An air cylinder lifts a panel-loading rail on a woodworking machine. This piece joins the cylinder's rod to the side of the rail.

Datum: the centre of the rod's end face, with the rod pushing upward.
- Rod: 20 diameter, M10 thread in its end, 25 deep.
- Rail: a 12 thick laminate plate parallel to the rod, its face 11 from the rod's axis. It has two M6 threads right through, 10 above the datum and 16 to either side.
- Away from the rail, stay within 19 of the axis, the cylinder's own radius.

The rod pushes with 480 N, or 560 at the highest air pressure, over a stroke of 140, many times a shift. The rail must come off for repair with ordinary keys. Quantity: 800 a year.

The push runs 11 mm beside the rail's face, so the joint takes 560 x 11 = 6.2 Nm of tipping as well as the thrust. Laminate threads are weak, and the M6 screws should use all 12 mm of them.

A block of 6061, 24 x 50 x 20, is enough, milled and anodised. It lies flat on the rail and ends 13 beyond the rod's axis, inside the cylinder's outline. An 11 hole takes an M10 screw down into the rod, whose end face bears on the underside.

Two M6 screws go in from the outer side, in counterbores 11 deep. That leaves 13 mm under the heads, so a 25 mm screw fills the rail's 12 exactly. Tipping over an edge 10 mm from the screws pulls each with about 310 N. Between counterbore and M10 hole 5 mm of metal remain.

The part in CadQuery (millimetres):

```python
"""Lift shoe."""

import cadquery as cq

CLEAR = {3: 3.4, 4: 4.5, 5: 5.5, 6: 6.6, 8: 9, 10: 11, 30: 30.5}
SINK = {5: 10, 6: 11, 8: 15, 10: 18}

LIFTER_X = 78
LIFTER_THICK = 12
LIFTER_CYLINDER = (95, 320, -82)
SHOE = (24, 50, 20)
SHOE_SINK = 11


def make_lift_shoe():
    deep, long, high = SHOE
    face = LIFTER_X + LIFTER_THICK / 2 - LIFTER_CYLINDER[0]
    return (
        cq.Workplane("XY")
        .box(deep, long, high, centered=(False, True, False))
        .translate((face, 0, 0))
        .copyWorkplane(cq.Workplane("XY", origin=(0, 0, high)))
        .hole(CLEAR[10])
        .copyWorkplane(cq.Workplane("YZ", origin=(face + deep, 0, high / 2)))
        .rarray(32, 1, 2, 1)
        .cboreHole(CLEAR[6], SINK[6], SHOE_SINK)
    )


result = make_lift_shoe()
```
